Two of these keep a forklift attachment from lifting or swinging off the truck, 1,200 a year. Each reaches under and behind the lower lip of the truck's carriage. Zero is that lip's underside and the carriage's front face.

The lip is 16 high. It is 15.7 thick at its edge and 21.5 at its root, with its rear flank sloped 20°. Stay 0.5 clear of it. The attachment offers an upright seat, 3.5 mm behind the face, with vertical 90° grooves at 3 mm pitch, 1.2 deep, from 3 below zero downward. Two M16 bolts, 68 apart and 21.5 below zero, come through slots that slope 1 in 2, so that the hook's height can be set. Their nuts are 24 across flats and 16 high, and need room for a socket.

Normally the hook carries nothing. In a snag, allow 15 kN downward or backward on it. Expect mud and rain.

Teeth, nut pockets and a sloped lip would take many milling set-ups, so I investment cast the hook in 42CrMo4 and then harden and temper it.

The lip reaches 14.5 mm up behind the truck's, 1.5 short of its root. It is 115 wide and 12.8 mm thick at its own root, where a dent in the back leaves 99 mm at full thickness: 15 kN at 8 mm gives about 44 MPa. The front face has upright teeth at the seat's 3 mm pitch, and one tooth sideways moves the hook 1.5 mm up or down. To slip down it would have to cross the teeth: 15 kN on a 1 in 2 slope puts 7.5 kN across them, which the bolts hold shut.

Each nut has a pocket 36 mm across, open below, for a socket. The wall under the nut is about 11 mm. The teeth stay as cast, so they bed in, and the bolts need retightening after the first 100 hours.

The part in build123d (millimetres):

```python
"""Lower hook. Its lip takes the ISO 2328 class 3 lower lip of the truck's carriage.

z = 0 is the hook's lower end, 38 below the underside of the truck's lip; y = 0 is the carriage's front face, +y forward.
"""

import math
from build123d import *

def tan(angle):
    return math.tan(math.radians(angle))


LIP_H, LIP_T, LIP_ANGLE = 16, 21.5, 20
LIP_RUN = LIP_H * tan(LIP_ANGLE)
LIP_PLAY, LIP_SHORT = 0.5, 1  # a hook clears the flank of a lip, and stops short of its root
TRUCK_BOTTOM = 38  # lower lip of the truck's carriage
SEAT_REAR = -3.5
BOLT_PITCH = 68
BOLT_Z = 16.5
BOLT_HOLE = 17
SERRATION = 3
SERRATION_DEPTH = 1.2
HOOK_GROOVES = 39
HOOK_FACE = SEAT_REAR + 2 * SERRATION_DEPTH - SERRATION / 2
HOOK_W, HOOK_R, HOOK_REAR, HOOK_BROW, HOOK_CHIN = 115, 20, -31, 47, -21
HOOK_SHELF = TRUCK_BOTTOM - LIP_PLAY
HOOK_ROOT = LIP_RUN - LIP_T - LIP_PLAY
HOOK_TOP, HOOK_TIP = HOOK_SHELF + LIP_H - LIP_SHORT, HOOK_ROOT - (LIP_H - LIP_SHORT) * tan(LIP_ANGLE)
NUT_SEAT, NUT_ROOM, NUT_GAP = -14, 36, 30
HOOK_NOTCH_W, HOOK_NOTCH_H, HOOK_DENT_W, HOOK_DENT_Y = 36, 7, 16, -25
CAST_R = 1.5
X, Y, Z = Vector(1, 0, 0), Vector(0, 1, 0), Vector(0, 0, 1)


def outline(corners):
    """A closed sketch through corners (u, v), or (u, v, radius) where they are rounded."""
    with BuildSketch() as sketch:
        Polygon(*[corner[:2] for corner in corners], align=None)
        for corner in corners:
            if len(corner) == 3:
                fillet(sketch.vertices().sort_by_distance((*corner[:2], 0))[0], corner[2])
    return sketch.sketch


def at(point, way, up=None):
    """A place whose z axis points along way and whose x axis points along up."""
    way = Vector(way)
    return Plane(origin=point, x_dir=up or (X if abs(way.Z) > 0.9 else Z), z_dir=way).location


def serrations(face, inward, count):
    """Upright 90 degree grooves in a face at y = face."""
    with BuildSketch() as sketch:
        with GridLocations(SERRATION, 0, count, 1):
            Polygon((-SERRATION_DEPTH, face), (SERRATION_DEPTH, face), (0, face + inward * SERRATION_DEPTH), align=None)
    return sketch.sketch


half, notch = HOOK_W / 2, HOOK_NOTCH_W / 2
with BuildPart() as part:
    with BuildSketch(Plane.YZ):
        add(outline([(HOOK_FACE, 0), (HOOK_FACE, HOOK_SHELF), (HOOK_ROOT, HOOK_SHELF, 1), (HOOK_TIP, HOOK_TOP), (HOOK_REAR, HOOK_TOP, 4), (HOOK_REAR, HOOK_BROW), (HOOK_CHIN, 0)]))
    extrude(amount=half, both=True)
    with BuildSketch(Plane.XZ):
        add(outline([(-half, 0, HOOK_R), (-notch, 0), (HOOK_NOTCH_H - notch, HOOK_NOTCH_H), (notch - HOOK_NOTCH_H, HOOK_NOTCH_H), (notch, 0), (half, 0, HOOK_R), (half, HOOK_TOP), (-half, HOOK_TOP)]))
    extrude(amount=-HOOK_REAR, mode=Mode.INTERSECT)
    with BuildPart(mode=Mode.SUBTRACT) as pockets:
        with BuildSketch(Plane.XZ.offset(-NUT_SEAT)):
            with Locations((-BOLT_PITCH / 2, BOLT_Z), (BOLT_PITCH / 2, BOLT_Z)):
                Circle(NUT_ROOM / 2)
                Rectangle(NUT_GAP, NUT_ROOM, align=(Align.CENTER, Align.MAX))
        extrude(amount=-HOOK_REAR)
        with BuildSketch(Plane.XZ.offset(-HOOK_DENT_Y)):
            RectangleRounded(HOOK_DENT_W, HOOK_BROW, 3, align=(Align.CENTER, Align.MIN))
        extrude(amount=-HOOK_REAR)
        fillet([edge for floor in pockets.faces().filter_by(Axis.Y).sort_by(Axis.Y)[-3:] for edge in floor.edges()], CAST_R)
    with Locations(*[at((way * BOLT_PITCH / 2, NUT_SEAT, BOLT_Z), -Y) for way in (-1, 1)]):
        Hole(BOLT_HOLE / 2)
    extrude(serrations(HOOK_FACE, -1, HOOK_GROOVES), amount=HOOK_SHELF, dir=Z, mode=Mode.SUBTRACT)

result = part.part
```
